- **Purpose:** carries the left end of the beam on which a laboratory robot's arm travels.
- **Datum:** the base plate's upper face, and the beam's rear face.
- **Beam:** its lower edge is 317.5 up. It has M5 screws 325.5, 374.5 and 423.5 up, and must rest at the right height by itself while they go in.
- **Bulkhead:** a sheet wall 60 mm behind the beam, with M4 screws 280.5 and 410.5 up.
- **Base plate:** 8 mm thick, with countersunk M5 screws from below, 10, 30 and 50 behind the beam.
- **Room:** 10 mm to either side of the screws' line.
- **Load:** with the arm at this end, about 80 N down and 15 N m tipping forward.
- **Surroundings:** traces of acid vapour.
- **Quantity:** 100 a year.

The post must be narrow but can be deep, and the load tips it in the deep direction. Aluminium bar of 12 x 60 fills the space from beam to bulkhead. Its stiffness there is I = 12 x 60³/12 = 216,000 mm⁴, so 15 N m gives only 2 MPa. Sideways it is far weaker, and the two ties to the bulkhead hold it.

It is sawn to 435.5 mm. The threads are drilled and tapped in a jig: three M5 in the foot, three M5 in front, two M4 behind. In 12 mm of width, an M5 keeps 3.5 mm of metal on each side.

To set the beam's height, a 4 mm dowel is pressed into a reamed hole 315.5 up. Its top is at 317.5, just under the beam's edge. The fitter can stand the beam on it and use both hands for the screws. Anodising deals with the vapour.

CAD program (CadQuery, mm):

```python
"""Left post."""

import cadquery as cq

BOTTOM = 10
SHEET = 1.5
BASE_T = 8
UNDER = BOTTOM + SHEET
FLOOR = UNDER + BASE_T
BULKHEAD_Y = 612
BEAM_Y = 540
BEAM_Z = (337, 485)
BEAM_T = 12
POST_TOP, POST_SCREW_ZS = 455, (345, 394, 443)
LEFT_POST = (-328, 12, BULKHEAD_Y - BEAM_Y - BEAM_T)  # middle x, width, depth
LEFT_POST_FEET = [(0, 10), (0, 30), (0, 50)]
LEFT_POST_TIES = (300, 430)
LEDGE_D, LEDGE_DEPTH = 4, 8  # the beam stands on a dowel in each post
LEDGE = (BEAM_Z[0] - LEDGE_D / 2 - FLOOR, 0)  # z, x
PITCH = {1.6: 0.35, 3: 0.5, 4: 0.7, 5: 0.8, 6: 1, 9: 0.75, 10: 1.5}  # M9 is a fine thread
TIGHT = 0.03


def holes(plane, points, d, depth):
    """Holes from points on a workplane that looks into the part."""
    return plane.pushPoints(points).circle(d / 2).extrude(depth)


def tapped(plane, points, d, depth):
    """Blind threads, drilled three pitches deeper."""
    thread = holes(plane, points, d, depth)
    drill = holes(plane, points, d - PITCH[d], depth + 3 * PITCH[d])
    return thread.union(drill)


_, w, depth = LEFT_POST
bottom = cq.Workplane("XY")
front = cq.Workplane("ZX")
back = cq.Workplane("XZ", origin=(0, depth, 0))

result = (
    cq.Workplane("XY")
    .box(w, depth, POST_TOP - FLOOR, centered=(True, False, False))
    .cut(tapped(bottom, LEFT_POST_FEET, 5, 12))
    .cut(tapped(front, [(z - FLOOR, 0) for z in POST_SCREW_ZS], 5, 12))
    .cut(tapped(back, [(0, z - FLOOR) for z in LEFT_POST_TIES], 4, 10))
    .cut(holes(front, [LEDGE], LEDGE_D - TIGHT, LEDGE_DEPTH + 2))
)
```
